Two equal jaws pinch the sprue of a moulding and lift it out of the mould. They face each other and turn on 4 mm pins, 30 mm apart, in an 8.2 mm slot of a body that ends 10 mm below the pins. Midway between them, a 5 mm pin runs from 5 mm below the pivot line to 5 mm above it, pulls up with 202 N and must close both jaws. The sprue is 4 mm thick or more, lies parallel to the pivots, and must neither turn nor slip out lengthwise; runner and sprue weigh up to 0.5 kg. One jaw carries an M5 x 0.5 proximity switch that looks at the other. The jaws close at every shot, round the clock, and 400 are made a year.

Each jaw is a bell crank with a slot for the driving pin. The pin's 10 mm of travel, 15 mm from the pivot, swings it by 2 x atan(5/15) = 37 degrees. The slot is 5.1 mm wide and 7.1 mm long, since the pin's distance from the pivot changes by 0.8 mm.

Both levers share the body's slot, so each is thinned to 3.9 mm where they lap. At the pivot the jaw is 8 mm thick, to take a bronze bush.

Below the body the pad widens to 24 mm. It starts 17 mm under the pivot; swung open, its upper corner still clears the body by 3.6 mm. Three vees, 2 mm deep, lie along the sprue against turning, and five grooves across them stop it from slipping.

I mill it from C45, because gripping faces and slot can then be induction hardened. The switch's thread belongs in every jaw, so one part serves both sides.

Two holes let the jaw turn on its pin and carry the switch. A 5.98 mm bore runs through the pivot, and the 4 x 6 x 8 mm bush is pressed into it. An M5 x 0.5 thread runs from the pad's back square through to the gripping face, 21.5 mm below the pivot and 6 mm off the jaw's middle, toward the side on which the lever is thinned. On the middle, the switch would look into the other jaw's thread; here the two threads lie 12 mm apart, and it looks at solid steel.

CAD program (build123d, mm):

```python
"""Gripper jaw."""

import math
from collections import defaultdict, namedtuple
from functools import cache
from build123d import *

NY = Vector(0, -1, 0)
PZ = Vector(0, 0, 1)
CUT = Mode.SUBTRACT
Fork = namedtuple("Fork", "d length stud stud_l pin pin_at slot_l")
YOKE = Fork(16, 21.5, 6, 10, 5, 16, 16.5)
GRIP_STROKE = 10
JAW_PIVOT = 15
JAW_L = 40
JAW_T = 8
PAD_W, PAD_TOP, VEE_DEPTH, VEES, TOOTH_DEPTH, TEETH = 24, -17, 2, (-37.5, -32.5, -27.5), 1.5, range(-8, 9, 4)  # vees lie along the sprue, teeth across it
JAW_SWING = 2 * math.degrees(math.atan(GRIP_STROKE / 2 / JAW_PIVOT))


def outline(points):
    """A face through the points; a third number rounds that corner."""
    spots, corners, edges = [Vector(p[0], p[1]) for p in points], [], []
    for k, (p, v) in enumerate(zip(points, spots)):
        if len(p) > 2 and p[2]:
            r, a, b = p[2], (spots[k - 1] - v).normalized(), (spots[(k + 1) % len(spots)] - v).normalized()
            half = math.radians(a.get_angle(b)) / 2
            corners.append((v + a * (r / math.tan(half)), v + (a + b).normalized() * (r / math.sin(half) - r), v + b * (r / math.tan(half))))
        else:
            corners.append((v, None, v))
    for (start, middle, end), following in zip(corners, corners[1:] + corners[:1]):
        if middle is not None:
            edges.append(Edge.make_three_point_arc(start, middle, end))
        if (following[0] - end).length > 1e-6:
            edges.append(Edge.make_line(end, following[0]))
    return Face(Wire(edges))


def rect(x0, x1, y0, y1, r=0):
    return outline([(x0, y0, r), (x1, y0, r), (x1, y1, r), (x0, y1, r)])


def prism(section, start, end, plane=Plane.XY, mode=Mode.ADD):
    """Extrudes a section from start to end along the plane's normal."""
    extrude(plane.offset(start) * section, end - start, dir=plane.z_dir, mode=mode)


def block(x0, x1, y0, y1, z0, z1, r=0, mode=Mode.ADD):
    prism(rect(x0, x1, y0, y1, r), z0, z1, mode=mode)


def drill(piece):
    """Cuts the holes that HOLES lists for this piece. Threads stand at their major diameter."""
    tools = [Solid.make_cylinder(h.d / 2, h.depth, Plane(h.at, z_dir=h.way)) for h in HOLES[piece]]
    tools += [Solid.make_cylinder((h.d - h.pitch) / 2, h.beyond, Plane(Vector(h.at) + Vector(h.way) * h.depth, z_dir=h.way)) for h in HOLES[piece] if h.beyond]
    if tools:
        add(tools, mode=CUT)


@cache
def jaw_blank():
    """Drawn shut, about its pivot. The two levers lap each other at half thickness."""
    p, lift = JAW_PIVOT, GRIP_STROKE / 2
    with BuildPart() as part:
        with BuildSketch():
            add(outline([(6, 6, 5), (-p - 7, 12.5, 5), (-p - 7, 0, 5), (-6, -4, 3.5), (-6, -11, 3.5), (-p, -15, 1), (-p, -JAW_L), (-8, -JAW_L, 1), (0, -27, 3), (0, -13, 3.5), (6, -6, 5)]))
            with Locations((-p, lift)):
                SlotCenterToCenter(2, YOKE.pin + 0.1, rotation=-JAW_SWING / 2, mode=CUT)
        extrude(amount=PAD_W / 2, both=True)
        for side in (-1, 1):
            block(-30, 20, PAD_TOP, 20, *sorted((side * JAW_T / 2, side * PAD_W)), mode=CUT)
        block(-30, -5, -9, 20, -0.1, JAW_T, 3.5, mode=CUT)
    return part.part


@cache
def make_gripper_jaw():
    """Vees along the wide pad keep the sprue from turning, and teeth across them from slipping."""
    def vee(at, depth):
        return outline([(at - depth - 1, -JAW_PIVOT - 1), (at + depth + 1, -JAW_PIVOT - 1), (at, depth - JAW_PIVOT)])

    with BuildPart() as part:
        add(jaw_blank())
        for y in VEES:
            prism(vee(-y, VEE_DEPTH), -PAD_W, PAD_W, Plane((0, 0, 0), NY, PZ), CUT)
        for z in TEETH:
            prism(vee(z, TOOTH_DEPTH), -JAW_L - 1, VEES[-1], Plane.ZX, CUT)
        drill("Gripper jaw")
    return part.part


Bore = namedtuple("Bore", "at way d depth pitch beyond")  # beyond: the tap drill's run past a blind thread
HOLES = defaultdict(list)
HOLES["Gripper jaw"] = [
    Bore((0, 0, JAW_T / 2), (0, 0, -1), 5.98, JAW_T, 0, 0),  # the 6 mm bronze bush is pressed in
    Bore((0, -21.5, 6), (-1, 0, 0), 5, JAW_PIVOT, 0.5, 0),  # M5 x 0.5 for the switch, from the pad's back to the gripping face
]

result = make_gripper_jaw()
```
